Design the front upper cover of a robotic pool cleaner, with its carrying handle and the guard over the pump's outlet. Sizes are from mid-width, y forward, z up from the pool floor. It fills a recess 275 mm wide, beyond y 98.5 narrowing from 142 to 108 at y 135.5, rests at z 202.5, meets the lid at y -24.5 and continues a crown of radius 500, highest at y 55, z 222. A hand cup, 92 mm wide from y 65 to 130 at its floor, z 177, opens through it. The pump's duct, bore 60.2, ends at y 18, z 206; the blades end at z 192, and no 12 mm finger may reach them. A charging socket's 29 mm neck (-104, 41), whose 31 mm cap stays above z 223.6, a 31 mm button ring (101, 47) and a 33 x 25 window (104.5, 79) come through. The lid's latch pulls up with 16 N at y -33, z 187.7, with three barbs 17 mm wide, at x 0 and ±30, under a lip 95 mm long. The handle lifts 150 N. Four 4 mm screws come up through the recess's floor at (±129, -8) and (±70, 87.5), the latter two through the hand cup's ears, which lie 2 mm thick on that floor. A 31 x 30 label is glued on at (-112, -1.5). Sun and chlorine; 30,000 a year.

Sun and chlorine point to ASA, and one moulding 2.5 mm thick carries handle, grille and latch lip together.

The handle is a bar 24 mm deep between two mouths. Two ribs, 1.5 mm thick, run under it from boss to boss at x ±70. The grip under the bar is screwed on at ±32, so 150 N bends it with 75 x 38 = 2,850 N mm, about 21 MPa, under half of what ASA bears.

The grille has six spokes and two rings. Its openings are at most 11 mm wide, so the test finger stops there. Below it a collar 59.4 mm across reaches 7 mm into the pump's duct, with a chamfer on its end because it is lowered in blind. The openings for cap, button and window flare upward, so they form in the mould's direction. The latch lip is 2.6 mm thick, with open room above it for the tool.

CAD program (FreeCAD, mm):

```python
"""Top shell."""

import math
import FreeCAD as App
import Part
from FreeCAD import Vector

SIDES = (1, -1)
WALL = 2.5  # body, shell and lid
DRAFT, PIN_DRAFT = 1, 0.55
GAP = 0.3  # between mouldings that nest
PILOT_4 = 3.3
BOSS_4 = 8.4
PILOT_3 = 2.5
BOSS_3 = 6.6
WIDTH = 400
CROWN_R, CROWN_Y, CROWN_Z = 500, 55, 222
TAIL_R, BLEND = 171, 12.5
CROWN_C = (CROWN_Y, CROWN_Z - CROWN_R)
TAIL_C = (CROWN_C[0] - (CROWN_R - TAIL_R) * math.sin(math.radians(BLEND)), CROWN_C[1] + (CROWN_R - TAIL_R) * math.cos(math.radians(BLEND)))
NOSE_R, NOSE_C = 230, (-50, 48)
OPENING = [(137.5, -200, 0), (137.5, 98.5, 25), (71, 98.5, 16), (54, 135.5, 8)]  # right half: x, y, corner radius
LEDGE_DEPTH, LEDGE_Z, SILL_Z, SCOOP_DEPTH = 13, 202.5, 108.1, 7
SHELL_RIM = [(OPENING[0][0], -22.6, 0), *OPENING[1:]]
SEAM_Y = -24.5
BAND = [(-35, 89.5, 3.2), (10, 87.5, 6.8), (55, 85.5, 9.8), (104, 83, 11.4)]  # y, half width, rise over the crown
BROW = ((96, 231), (136, 183.5))  # the slope ahead of the handle
WELL_DEPTH, PLINTH_DEPTH = 12, 5.5
WELL = [(-30, 61.5, 79), (80, 50.5, 64.5)]  # y, half width of the floor, half width at the top
PLINTH = [(55.5, -35, 0), (44, 36, 8)]
BAR_Y = (75.5, 99.5)
CUP, CUP_Z, CUP_T = [(46, 65, 9), (46, 130, 9)], 177, 2
GRIP_SCREW_X = 32
GRIP_SEAT_Z = 218
SHELL_SCREWS = [(129, -8), (70, sum(BAR_Y) / 2)]  # right half
HANDLE_RIBS, HANDLE_RIB_Z = (BAR_Y[0] + 5.4, BAR_Y[1] - 5.4), 216.5
PUMP_Y, OUTLET_D, GRILLE_Z, GRILLE_H, SPOKES = 18, 55, 223, 6, 6
COLLAR_Z, LEAD_IN = 199, (1.3, 2.5)  # the collar's lower end; width and height of its chamfer and of the pump duct's
PORT, BUTTON, WINDOW, LABEL = (-104, 41), (101, 47), (104.5, 79), (-112, -1.5)
WINDOW_W = 33
WINDOW_L = 25
LABEL_W = 31
LABEL_L = 30
CAP_D = 31
DISH_D, DISH_DEPTH = 37, 0.9  # round the cap
BEZEL_D = 31
CATCH_Z = 187.7
CATCH_Y = -33.3
CATCH_X = 48


def tan(degrees):
    return math.tan(math.radians(degrees))


def both(half):
    """The corners of a symmetric outline, from those of its right half."""
    return [*half, *[(-x, *rest) for x, *rest in reversed(half)]]


def oblong(w, l, r=0, at=(0, 0)):
    return [(at[0] + i * w / 2, at[1] + k * l / 2, r) for i, k in ((1, -1), (1, 1), (-1, 1), (-1, -1))]


def runs(corners, grow=0, z=0):
    """The straights (two points) and arcs (three) through corners (x, y, radius), anticlockwise, grown outward."""
    points, bends = [Vector(c[0], c[1], z) for c in corners], []
    for k, corner in enumerate(corners):
        a = (points[k] - points[k - 1]).normalize()
        b = (points[(k + 1) % len(points)] - points[k]).normalize()
        turn = math.atan2(a.cross(b).z, a.dot(b))
        out = Vector(a.y + b.y, -a.x - b.x, 0).normalize()
        tip, r = points[k] + out * (grow / math.cos(turn / 2)), corner[2] if len(corner) > 2 else 0
        r = r and math.copysign(r, turn) + grow
        lead = r * math.tan(turn / 2)
        bends.append((tip - a * lead, tip - out * (r / math.cos(turn / 2) - r), tip + b * lead) if r else (tip,))
    return [run for bend, after in zip(bends, bends[1:] + bends[:1]) for run in (bend, (bend[-1], after[0])) if len(run) > 1]


def outline(corners, grow=0, z=0):
    return Part.Wire([(Part.LineSegment(*run) if len(run) == 2 else Part.Arc(*run)).toShape() for run in runs(corners, grow, z)])


def prism(corners, z0, z1, draft=0, grow=0):
    """An outline at z0, drawn to z1 and narrowing that way by the draft; its faces are planes and cones."""
    ends = [(corners, grow, z0), (corners, grow - abs(z1 - z0) * tan(draft), z1)]
    faces = [Part.Face(outline(*end)) for end in ends]
    if not draft:
        return faces[0].extrude(Vector(0, 0, z1 - z0))
    for near, far in zip(*[runs(*end) for end in ends]):
        if len(near) == 2:
            faces.append(Part.Face(Part.makePolygon([*near, *far[::-1], near[0]])))
        else:
            arc = Part.Arc(*near).toShape()
            axis = (near[1] - near[0]).cross(near[2] - near[1])
            side = Part.LineSegment(near[0], far[0]).toShape()
            faces.append(side.revolve(arc.Curve.Center, axis, math.degrees(arc.Length / arc.Curve.Radius)))
    return Part.Solid(Part.Shell(faces))


def across(corners, x0, x1, draft=0, grow=0):
    """The same for an outline in y and z, drawn along x."""
    return prism(corners, x0, x1, draft, grow).rotated(Vector(0, 0, 0), Vector(1, 1, 1), 120)


def block(x0, x1, y0, y1, z0, z1):
    return Part.makeBox(x1 - x0, y1 - y0, z1 - z0, Vector(x0, y0, z0))


def rod(start, end, d, draft=0):
    """A round of diameter d at its start that narrows toward its end by the draft."""
    start = Vector(*start)
    way = Vector(*end) - start
    if not draft:
        return Part.makeCylinder(d / 2, way.Length, start, way)
    return Part.makeCone(d / 2, d / 2 - way.Length * tan(draft), way.Length, start, way)


def post(at, z0, z1, d, draft=0):
    return rod((*at, z0), (*at, z1), d, draft)


def paired(*solids):
    """Solids of the right side, with their mirror images."""
    return [*solids, *[s.mirror(Vector(0, 0, 0), Vector(1, 0, 0)) for s in solids]]


def ringed(solid, count):
    return [solid.rotated(Vector(0, 0, 0), Vector(0, 0, 1), 360 * k / count) for k in range(count)]


def turned(*corners):
    """A solid of revolution about z, from its section (r, z)."""
    section = outline(corners).rotated(Vector(0, 0, 0), Vector(1, 0, 0), 90)
    return Part.Face(section).revolve(Vector(0, 0, 0), Vector(0, 0, 1), 360)


def crown_z(y):
    centre, r = (CROWN_C, CROWN_R) if y > TAIL_C[0] - TAIL_R * math.sin(math.radians(BLEND)) else (TAIL_C, TAIL_R)
    return centre[1] + math.sqrt(r**2 - (y - centre[0]) ** 2)


def on_crown(x, y):
    """The plane that touches the crown there."""
    slope = math.degrees(math.atan(crown_z(y + 0.5) - crown_z(y - 0.5)))
    return App.Placement(Vector(x, y, crown_z(y)), App.Rotation(Vector(1, 0, 0), slope))


def crown(t=0):
    x = -WIDTH / 2

    def arc_points(centre, r, angles):
        return [Vector(x, centre[0] + r * math.cos(math.radians(a)), centre[1] + r * math.sin(math.radians(a))) for a in angles]

    top = arc_points(CROWN_C, CROWN_R - t, (72, 86, 90 + BLEND))
    tail = arc_points(TAIL_C, TAIL_R - t, (90 + BLEND, 140, 180))
    base = Part.makePolygon([tail[2], Vector(x, tail[2].y, 0), Vector(x, top[0].y, 0), top[0]])
    profile = Part.Wire([Part.Arc(*top).toShape(), Part.Arc(*tail).toShape(), *base.Edges])
    return Part.Face(profile).extrude(Vector(WIDTH, 0, 0))


def ledge():
    """What lies under the floor of the recess that takes shell, lid and basket."""
    form = crown(LEDGE_DEPTH).common(block(-190, 190, -220, 200, 60, LEDGE_Z))
    scoop = rod((-199, *NOSE_C), (199, *NOSE_C), 2 * (NOSE_R - SCOOP_DEPTH))
    form = form.cut(block(-195, 195, 60, 220, 120, 260).cut(scoop))
    return form.fuse(block(-190, 190, -220, 0, 60, SILL_Z)).removeSplitter()


def opening(grow=0):
    return prism(both(OPENING), 245, 90, 0.7, grow + 30 * tan(0.7))


def band(t):
    """The arch that rises from the seam to the handle."""
    arches = []
    for y, x, rise in BAND:
        r = (x**2 + rise**2) / (2 * rise) - t
        top = crown_z(y) + rise - t
        edge = top - r + math.sqrt(r**2 - 100**2)
        left, right = Vector(-100, y, edge), Vector(100, y, edge)
        arch = Part.Arc(left, Vector(0, y, top), right).toShape()
        arches.append(Part.Wire([arch, *Part.makePolygon([right, Vector(100, y, 170), Vector(-100, y, 170), left]).Edges]))
    return Part.makeLoft(arches, True, False, False, 8)


def well(t):
    """The sunken field round the outlet."""
    ends = []
    for (y, floor, top), high in zip(WELL, (13, 16.5)):
        z, spread = crown_z(y) - WELL_DEPTH, (top - floor) / high
        end = outline(both([(floor - 8 * spread, z - 8), (floor + 28 * spread, z + 28)]), t, -y)
        ends.append(end.rotated(Vector(0, 0, 0), Vector(1, 0, 0), 90))
    ramp = across([(-60, 190), (28, 190), (BAR_Y[0] - 0.3, 226.5), (BAR_Y[0] + 0.7, 245), (-60, 245)], -150, 150, grow=t)
    return Part.makeLoft(ends, True, True).common(ramp).cut(crown(WELL_DEPTH + t))


def shell_form(t=0):
    (y0, z0), (y1, z1) = BROW
    fall = (z0 - z1) / (y1 - y0)
    form = crown(t).fuse(band(t)).removeSplitter()
    form = form.common(across([(-28 - t, 150 - t), (y0 + (z0 - 150 + t) / fall, 150 - t), (y0 - 14 / fall, z0 + 14), (-28 - t, z0 + 14)], -160, 160, grow=-t))
    form = form.cut(well(t))
    lean = App.Placement(Vector(0, 0, CROWN_Z - PLINTH_DEPTH), App.Rotation(Vector(1, 0, 0), math.degrees(0.1)))
    lean = lean * App.Placement(Vector(0, 0, -1.5), App.Rotation())
    plinth = prism(both(PLINTH), -12, 3, 33, 12 * tan(33) - 1.2 * t).transformed(lean.toMatrix())
    plinth = plinth.common(crown(PLINTH_DEPTH + t)).common(block(-70, 70, -28, 60, 190, 230))
    return form.fuse(plinth).removeSplitter()


def cup_form():
    return prism(both(CUP), CUP_Z, 240, -12)


def label_plane():
    return on_crown(*LABEL) * App.Placement(Vector(0, 0, -0.4), App.Rotation())


def catch_way():
    """The room over the lip that the latch catches."""
    return prism(oblong(2 * CATCH_X, 20, at=(0, SEAM_Y - 9.4)), CATCH_Z + 2.6, 230, -0.6)


pump = (0, PUMP_Y)
apron = ledge().cut(block(-123, 123, -40, SEAM_Y + 8, LEDGE_Z - 6, 210))
apron = apron.cut(prism(oblong(2 * CATCH_X, 20, at=(0, SEAM_Y)), CATCH_Z, 210, -2))
skin = shell_form(WALL - 1)  # ribs, bosses and the outlet ring end inside the wall

shell = shell_form().common(opening(-GAP))
shell = shell.common(across([(SEAM_Y + GAP + 0.4, 170), (150, 170), (150, 245), (SEAM_Y + GAP - 0.35, 245)], -150, 150))
room = prism(both(SHELL_RIM), 235, 160, -0.6, -2.6).fuse(apron).removeSplitter()
shell = shell.cut(shell_form(WALL).common(room))

# The two mouths of the handle
mouths = cup_form().cut(across([(BAR_Y[0] - 2.6, 176), (BAR_Y[1], 176), (BAR_Y[1], 245), (BAR_Y[0] + 1, 245)], -90, 90))
shell = shell.cut(mouths.Solids)

# Outlet ring, the collar under it and the grille
shell = shell.fuse(post(pump, GRILLE_Z, 200, OUTLET_D + 8, -3).cut(skin)).removeSplitter()
shell = shell.makeFillet(1.5, [e for e in shell.Edges if abs(e.CenterOfMass.z - GRILLE_Z) < 0.01 and abs(e.Length - math.pi * (OUTLET_D + 8)) < 0.1])
r, (lead, rise) = OUTLET_D / 2 + 2.2, LEAD_IN
low, high = GRILLE_Z - GRILLE_H, GRILLE_Z - 0.3
collar = turned((0, 0), (r - lead, 0), (r, rise), (r + 0.27, low - COLLAR_Z), (0, low - COLLAR_Z))
shell = shell.fuse(collar.translated(Vector(*pump, COLLAR_Z))).removeSplitter()
shell = shell.cut([post(pump, low, 190, OUTLET_D, -DRAFT), post(pump, low, 230, OUTLET_D, -DRAFT)])
grille = [turned((r - 0.9, low), (r + 0.9, low), (r + 0.7, high), (r - 0.7, high)) for r in (6.2, 18.5)]
grille += ringed(prism(oblong(1.8, OUTLET_D / 2 - 5, at=(0, OUTLET_D / 4 + 3.7)), low, high, 2), SPOKES)
shell = shell.fuse([bar.translated(Vector(*pump, 0)) for bar in grille]).removeSplitter()

# Openings for cap, button and window, whose gaps let the hull's air out; the cap's dish and the label's flat
shell = shell.cut(post((0, 0), -DISH_DEPTH, 2, DISH_D, -45).transformed(on_crown(*PORT).toMatrix()))
shell = shell.cut([post(PORT, 218, 224, CAP_D - 1.6, -30), post(BUTTON, 219, 224, BEZEL_D + 0.2, -28), prism(oblong(WINDOW_W, WINDOW_L, 6, WINDOW), 217, 224, -14, -0.2)])
shell = shell.cut(prism(oblong(LABEL_W + 1, LABEL_L + 1, 1.5), 0, 2, -15).transformed(label_plane().toMatrix()))

# The lip that the latch catches
shell = shell.cut(catch_way())
lip = across([(SEAM_Y + 1.6, CATCH_Z), (SEAM_Y + 1.6, CATCH_Z + 2.6), (CATCH_Y + 2, CATCH_Z + 2.6), (CATCH_Y, CATCH_Z + 0.8), (CATCH_Y, CATCH_Z)], 0.5 - CATCH_X, CATCH_X - 0.5)
shell = shell.fuse(lip).removeSplitter()

# Bosses, and two ribs that run through the handle from boss to boss
seats = [(SHELL_SCREWS[0], LEDGE_Z, BOSS_4, PILOT_4, 12), (SHELL_SCREWS[1], LEDGE_Z + CUP_T, BOSS_4, PILOT_4, 16), ((GRIP_SCREW_X, sum(BAR_Y) / 2), GRIP_SEAT_Z, BOSS_3, PILOT_3, 9.5)]
ribs = [oblong(2 * SHELL_SCREWS[1][0] + 16, 1.5, at=(0, y)) for y in HANDLE_RIBS] + [oblong(1.5, 13, at=(s * SHELL_SCREWS[1][0], SHELL_SCREWS[1][1])) for s in SIDES]
shell = shell.fuse([prism(rib, HANDLE_RIB_Z, 235, -0.6).common(skin) for rib in ribs]).removeSplitter()
for at, z, d, pilot, deep in seats:
    shell = shell.fuse(paired(post(at, z, 235, d, -0.6).common(skin))).removeSplitter()
    shell = shell.cut(paired(post(at, z, z + deep, pilot, PIN_DRAFT)))

result = shell
Part.show(result)
```
